Where a drone's plastic canopy is screwed to the frame at its ends, a gap remains that something must fill. Four places per craft, 1,600 a year.

On one side is the upright face of an aluminium post, 12 mm square, with an M3 thread. On the other is the inside of the canopy's wall, 1.8 mm of ASA, which leans 3° toward the post at the top. Measured level along the hole's axis, the gap is 7.2 mm. The screw stands square to the leaning wall, so it crosses the gap at 3°.

The shell must not bend or crack when the screw is tightened, and the filler must stay put when the canopy is off. Rain, spray and vibration.

Without solid material in the gap, the screw would pull the thin shell inward until it cracked. A short metal tube carries the clamping force straight to the post and doesn't creep as plastic or rubber would.

It is sawn from 6061-T6 tube, 10 mm outside and 4 mm inside. Ten millimetres stays within the 12 mm post and spreads the load on the ASA. The bore runs level while the M3 screw leans. Over 7.2 mm the screw drifts by 7.2 × tan 3° = 0.4 mm, and the bore leaves 0.5 mm all round for that.

The inner end is square. The outer end is sawn at 3° to match the wall; a square end would touch only along one edge and dent it. The length on the axis is 7.2 mm. After deburring, the spacer is glued to the post with its slope the right way up, so it can't turn or drop out.

The part in build123d (millimetres):

```python
"""Canopy spacer. Its outer end leans with the canopy's wall, so that the screw clamps the shell through solid metal."""

import math
from build123d import *

CANOPY_DRAFT = 3
CANOPY_HOLE = 4
CANOPY_SPACER, CANOPY_SPACER_D = 7.2, 10  # behind the end panels
LOW = (Align.CENTER, Align.CENTER, Align.MIN)


def rod(start, way, d, length, mode=Mode.ADD):
    with Locations(Plane(start, z_dir=way)):
        Cylinder(d / 2, length, align=LOW, mode=mode)


def bore(start, way, d, length):
    rod(start, way, d, length, Mode.SUBTRACT)


def slope(degrees):
    return math.tan(math.radians(degrees))


X = Vector(1, 0, 0)
Z = Vector(0, 0, 1)


def square_to_wall(way):
    return (way + Z * slope(CANOPY_DRAFT)).normalized()


with BuildPart() as spacer:
    rod((0, 0, 0), X, CANOPY_SPACER_D, CANOPY_SPACER + 1)
    bore((0, 0, 0), X, CANOPY_HOLE, CANOPY_SPACER + 1)
    split(bisect_by=Plane(X * CANOPY_SPACER, z_dir=square_to_wall(X)), keep=Keep.BOTTOM)

result = spacer.part
```
